For a toy robot's claw: the piece that moves all three fingers at once. Measure from the plane of the finger pins, along the claw's axis, up positive (mm).

- Finger levers: round tips 4 across, 4.4 wide, centred at +3.5 (claw shut) and -3.5 (open). Their centres are 6.8 from the axis at both ends and 6.3 midway.
- Plunger: a cap with a 6.8 bore that pushes the part down 7; its ceiling is at +34.9 when shut.
- Sprung collar: 6.84 bore, slides on the part, and must come to rest with its underside at +5.55 when shut.
- Return spring: 3.8 outside, 58 free, 0.2 N/mm, standing on the palm's floor at -8. It must give 3 to 5 N over the stroke.
- Nothing may touch the palm's floor when open.
- 100,000 a year, dry, indoors.

Under the slider there is only 7.5 mm when the claw is shut and 0.5 mm when open, so the long return spring has to stand inside it. A blind bore, 4.7 mm at the mouth and 4.04 mm at its end, takes the spring up to +33.4. Fitted at 41.4 mm, the spring gives 16.6 x 0.2 = 3.3 N shut and 4.7 N open.

Outside is a 6.6 mm stem for plunger and collar. An 8 mm shoulder at +5.55 stops the collar. Below it an 18 mm flange lifts the lever tips to shut the fingers; collar and flange leave a groove 4.1 mm high for the 4 mm tips. Midway the tips come within 4.3 mm of the axis, and the 4 mm radius there just clears them.

PA6 is tough enough for walls of about 1 mm. The mould splits along the axis, so the stem needs no taper where plunger and collar fit, and a side pin forms the bore.

The part in build123d (millimetres):

```python
"""Slider, as it stands with the claw shut. Z points up the claw's axis; the plane of the finger pins is at Z = -108, not at 0."""

import math
from build123d import *

PIVOT_Z = -108
LEVER = (-13.2, 3.5)
SWASH_X = 8
SWASH_Z = -73
SLIDER_D = 6.6


def polar(r, degrees):
    return r * math.cos(math.radians(degrees)), r * math.sin(math.radians(degrees))


def turned(profile, at=Plane.XY, seam=90):
    """A solid of revolution about the plane's Z from (radius, z) points; a point with a third number lies on an arc."""
    points, edges = [at.from_local_coords((*polar(p[0], seam), p[1])) for p in profile], []
    for k, p in enumerate(profile):
        if len(p) == 2:
            arc = len(profile[(k + 1) % len(profile)]) == 3
            edges.append(Edge.make_three_point_arc(*(points[(k + i) % len(points)] for i in range(3))) if arc else Edge.make_line(points[k], points[(k + 1) % len(points)]))
    return Solid.revolve(Face(Wire(edges)), 360, Axis(at.origin, at.z_dir))


def swash_slope():
    return LEVER[1] / SWASH_X


def slider_sizes():
    """Z of its top, which is the centre of the plunger's tip, of the middle of its groove, and of the top of its spring, with the claw shut."""
    tip = SWASH_Z + LEVER[1] - SLIDER_D / 2 * math.hypot(1, swash_slope()) - 0.01
    return tip, PIVOT_Z + LEVER[1], tip - 1.5


(tip, groove, seat), r = slider_sizes(), SLIDER_D / 2
with BuildPart() as part:
    add(turned([(0, tip), (r - 0.3, tip), (r, tip - 0.3), (r, groove + 2.05), (4, groove + 2.05), (4, groove - 2.05), (9, groove - 2.2), (9, groove - 3.8), (2.35, groove - 4), (2.02, seat), (0, seat)], seam=0))

result = part.part
```
